Needed: the fixed axle of a drone's rotor motor, 240,000 a year, one kind for every motor. On some motors a spray lance hangs from its free end, fed through the axle.

Heights are from the underside of the motor base.
- Base: 25.00 mm bore, from 0 to 18 mm; it may be heated for fitting.
- Bearing 6805 (25 mm bore): 18 to 25 mm. Bearing 6004 (20 mm bore): 43 to 55 mm. A loose spacer lies between. The rotor slides on with both bearings and is held by a standard 20 mm shaft circlip.
- Lance: M20 × 1 thread from 76 mm to the end at 90 mm; under 1 kg, with its weight up to 85 mm to the side.
- Inside: a 10 mm pipe and a 3.5 mm cable side by side.
- Rotor thrust: 230 N, either way along the axis.
- Mist and fertiliser; mass matters.

Pipe and cable need 13.5 mm side by side, so the bore is 16 mm. That leaves a 2 mm wall under the 20 mm bearing and about 1.4 mm under the thread.

The wall is thin but lightly loaded: 230 N over the 82 mm² left at the circlip groove is 3 MPa. The lance's 9.8 N at 85 mm bends the same section (modulus 335 mm³) with 834 N·mm, which adds 2.5 MPa. Mass therefore decides against steel. In 7075-T6 the part weighs about 54 g; steel would be near 150 g. The strong grade suits a fine thread on a thin wall, and the part is anodised.

It is turned from tube in one chucking, so both bearing seats share an axis. The lower 25.05 mm length shrinks into the base. Above it the journal drops to 24.986 mm, which lets the 6805 slide on. The step to 20 mm locates the upper bearing, with a groove for the circlip beyond it. This upper seat is finished to 19.986 mm (g6): a 6004's bore is 19.990 to 20.000 mm, so on a plain 20.000 mm neck the ring can bind by up to 0.01 mm. The thread's crests are no larger than the seat, so the ring passes over them. A 29 mm collar, 3 mm thick, bears under the base and takes thrust that would pull the spindle out.

CAD program (CadQuery, mm):

```python
"""Spindle. The base's underside lies at z = 55, so heights here are 55 mm more than in the brief."""

import cadquery as cq

MOTOR_SEAT = 55
SPINDLE_D, SPINDLE_NECK, SPINDLE_BORE = 25, 20, 16  # bearings 6805-2RS and 6004-2RS; pipe and cable pass inside
SPINDLE_FOOT = 52
SPINDLE_TOP = 145
LOW_BEARING_Z = 73
TOP_BEARING_Z = 98
TOP_BEARING_TOP = 110
CIRCLIP_GROOVE, CIRCLIP_WIDTH = 19, 1.3  # DIN 471, 20 x 1.2
SPINDLE_FIT = SPINDLE_D + 0.05
LOW_JOURNAL, TOP_JOURNAL = SPINDLE_D - 0.014, SPINDLE_NECK - 0.014  # g6: the rotor slides on with both bearings
SPINDLE_PROFILE = [  # outside, from the top down
    (TOP_JOURNAL / 2 - 0.7, SPINDLE_TOP), (TOP_JOURNAL / 2, SPINDLE_TOP - 0.7), (TOP_JOURNAL / 2, TOP_BEARING_Z), (SPINDLE_D / 2 - 0.5, TOP_BEARING_Z),
    (LOW_JOURNAL / 2, TOP_BEARING_Z - 1), (LOW_JOURNAL / 2, LOW_BEARING_Z), (SPINDLE_FIT / 2, LOW_BEARING_Z - 1), (SPINDLE_FIT / 2, MOTOR_SEAT),
    (14.5, MOTOR_SEAT), (14.5, SPINDLE_FOOT)]


def make_spindle():
    """The fixed hollow axle. Its collar takes thrust that points away from the base."""
    spindle = (
        cq.Workplane("XZ")
        .polyline([(SPINDLE_BORE / 2, SPINDLE_FOOT), (SPINDLE_BORE / 2, SPINDLE_TOP), *SPINDLE_PROFILE])
        .close()
        .revolve(360, (0, 0), (0, 1))
    )
    groove = (
        cq.Workplane("XY", origin=(0, 0, TOP_BEARING_TOP))
        .circle(11)
        .circle(CIRCLIP_GROOVE / 2)
        .extrude(CIRCLIP_WIDTH)
    )
    return spindle.cut(groove)


result = make_spindle()
```
